Four of these hold the end caps of a small air cylinder to its barrel, and customers mount the cylinder by them. That makes 80,000 a year.

With the seat under the head as datum:

- The head sits in a counterbore 9.2 mm across and 5.5 mm deep. It must not stand proud.
- Below the seat, the cap has a reamed hole, 7.1 mm across and 5.5 mm long, with a 0.2 mm countersink at the seat. Two screws per cap, 25.5 mm apart, must keep it from turning more than a quarter of a degree.
- The aluminium barrel follows, tapped M7 x 1 and 12 mm deep. Use 10 mm of it.
- A customer's M4 screw threads in from the head end, and an M3 screw must pass right through.
- Assembly drives it with a 6 mm hexagon key to 4 N m.

Each screw sees 650 N of repeated pull from end impacts, between -20 and +80 °C.

A screw that is M7 outside and M4 inside has little wall: 0.9 mm between the thread roots, or about 13.6 mm². At 4 N m the pull is roughly 4 / (0.2 x 0.007) = 2.9 kN, so the wall carries 210 MPa before torsion. Torsion brings that to about 250 MPa. Class 8.8, which yields at 640 MPa, would do; I take 23MnB4 hardened to class 10.9, with zinc against rust, as a reserve for the customer's M4 screw, which pulls on the same wall.

At 80,000 a year I cold head the blank with its socket, roll the M7 thread, then drill and tap M4 right through.

The shank is 7.05 mm, +0/-0.03 mm after plating, over 3.4 mm. A 7.0 mm shank would leave 0.05 mm a side in the 7.1 mm hole, which is 0.23° at a radius of 12.7 mm. That holds only at exact sizes: reaming can add 0.015 mm to the hole, which makes 0.26° and misses the quarter of a degree. With the 7.05 mm shank the worst case is 0.0475 mm a side, or 0.21°, and the tightest fit still has 0.025 mm a side. A cone leads from the rolled thread up to the shank.

The length under the head is 15.5 mm: 5.5 mm of cap and 10 mm of barrel. The head is 8.7 x 5.3 mm and sits 0.2 mm below the face. Its twelve-point socket is 3.5 mm deep and leaves a 1.8 mm floor.

The part in FreeCAD (millimetres):

```python
"""Collar screw. Hollow screw, M7 outside and M4 inside. The head bears on z = 0."""

from math import cos, radians, sin, tan

import FreeCAD as App
import Part
from FreeCAD import Vector

CAP_THICK = 11
EDGE_BREAK = 0.2
MOUNT_THREAD = 4
LEAD_ANGLE = 30  # of the cone from the thread up to the shank, measured from the axis
LEAD_SLOPE = tan(radians(LEAD_ANGLE))
SCREW_HEAD_D = 8.7
SCREW_HEAD_R = 0.4
SCREW_SUNK = 0.2
SOCKET_AF = 6.1  # twelve points, for a 6 mm ISO 2936 key: 6.02 to 6.14 after plating, as in ISO 4762
SOCKET_MOUTH_D = 7.2
SOCKET_LEAD = 0.4
SOCKET_DEPTH = 3.5
SCREW_HEAD_H = 5.3
SCREW_THREAD = 7  # M7 x 1 leaves a wall of 0.9 between the roots of the two threads
SCREW_PITCH = 1
SCREW_ENGAGED = 10
SCREW_TIP = 0.6
SCREW_NECK_R = 0.2
SCREW_HOLE_D = 7.1  # reamed
SCREW_SHANK_D = SCREW_HOLE_D - 0.05  # fitted, +0/-0.03 after plating: the two shanks are the dowels that clock a cap, within a quarter of a degree even if the hole is reamed 0.015 over
SCREW_SHANK_LENGTH = 3.4
SCREW_CBORE_DEPTH = SCREW_HEAD_H + SCREW_SUNK
SCREW_LENGTH = CAP_THICK - SCREW_CBORE_DEPTH + SCREW_ENGAGED
SCREW_THREAD_LENGTH = SCREW_ENGAGED + SCREW_PITCH / 2
SCREW_BLANK_D = SCREW_THREAD - 0.65 * SCREW_PITCH  # for thread rolling
SCREW_CONE_LENGTH = (SCREW_SHANK_D - SCREW_BLANK_D) / 2 / LEAD_SLOPE


def socket_points():
    """Corners of the twelve-point socket: two hexagons, 30 degrees apart."""
    radii = (SOCKET_AF / 2 / cos(radians(30)), SOCKET_AF / 2 / cos(radians(15)))
    return [(radii[k % 2] * cos(radians(15 * k)), radii[k % 2] * sin(radians(15 * k))) for k in range(24)]


head_r = SCREW_HEAD_D / 2
shank_r = SCREW_SHANK_D / 2
blank_r = SCREW_BLANK_D / 2
thread_r = SCREW_THREAD / 2
c45 = cos(radians(45))

# Half section of the outside, from the tip up to the head
shaft = Part.makePolygon([
    Vector(0, 0, -SCREW_LENGTH),
    Vector(thread_r - SCREW_TIP, 0, -SCREW_LENGTH),
    Vector(thread_r, 0, -SCREW_LENGTH + SCREW_TIP),
    Vector(thread_r, 0, -SCREW_LENGTH + SCREW_THREAD_LENGTH),
    Vector(blank_r, 0, -SCREW_LENGTH + SCREW_THREAD_LENGTH),
    Vector(blank_r, 0, -SCREW_SHANK_LENGTH - SCREW_CONE_LENGTH),
    Vector(shank_r, 0, -SCREW_SHANK_LENGTH),
    Vector(shank_r, 0, -SCREW_NECK_R),
])
neck = Part.Arc(
    Vector(shank_r, 0, -SCREW_NECK_R),
    Vector(shank_r + SCREW_NECK_R * (1 - c45), 0, -SCREW_NECK_R * (1 - c45)),
    Vector(shank_r + SCREW_NECK_R, 0, 0),
).toShape()
head = Part.makePolygon([
    Vector(shank_r + SCREW_NECK_R, 0, 0),
    Vector(head_r, 0, 0),
    Vector(head_r, 0, SCREW_HEAD_H - SCREW_HEAD_R),
])
head_round = Part.Arc(
    Vector(head_r, 0, SCREW_HEAD_H - SCREW_HEAD_R),
    Vector(head_r - SCREW_HEAD_R * (1 - c45), 0, SCREW_HEAD_H - SCREW_HEAD_R * (1 - c45)),
    Vector(head_r - SCREW_HEAD_R, 0, SCREW_HEAD_H),
).toShape()
top = Part.makePolygon([
    Vector(head_r - SCREW_HEAD_R, 0, SCREW_HEAD_H),
    Vector(0, 0, SCREW_HEAD_H),
    Vector(0, 0, -SCREW_LENGTH),
])
profile = Part.Wire(shaft.Edges + [neck] + head.Edges + [head_round] + top.Edges)
screw = Part.Face(profile).revolve(Vector(0, 0, 0), Vector(0, 0, 1), 360)

# Socket, with a lead-in at its mouth
socket_floor = SCREW_HEAD_H - SOCKET_DEPTH
corners = [Vector(x, y, socket_floor) for x, y in socket_points()]
socket = Part.Face(Part.makePolygon(corners + corners[:1])).extrude(Vector(0, 0, SOCKET_DEPTH))
screw = screw.cut(socket)
screw = screw.cut(Part.makeCone(SOCKET_AF / 2, SOCKET_MOUTH_D / 2, SOCKET_LEAD, Vector(0, 0, SCREW_HEAD_H - SOCKET_LEAD)))

# Hole for the inner thread, with its edge broken at the socket floor
screw = screw.cut(Part.makeCylinder(MOUNT_THREAD / 2, SCREW_LENGTH + SCREW_HEAD_H, Vector(0, 0, -SCREW_LENGTH)))
screw = screw.cut(Part.makeCone(MOUNT_THREAD / 2, MOUNT_THREAD / 2 + EDGE_BREAK, EDGE_BREAK, Vector(0, 0, socket_floor - EDGE_BREAK)))

result = screw
Part.show(result)
```
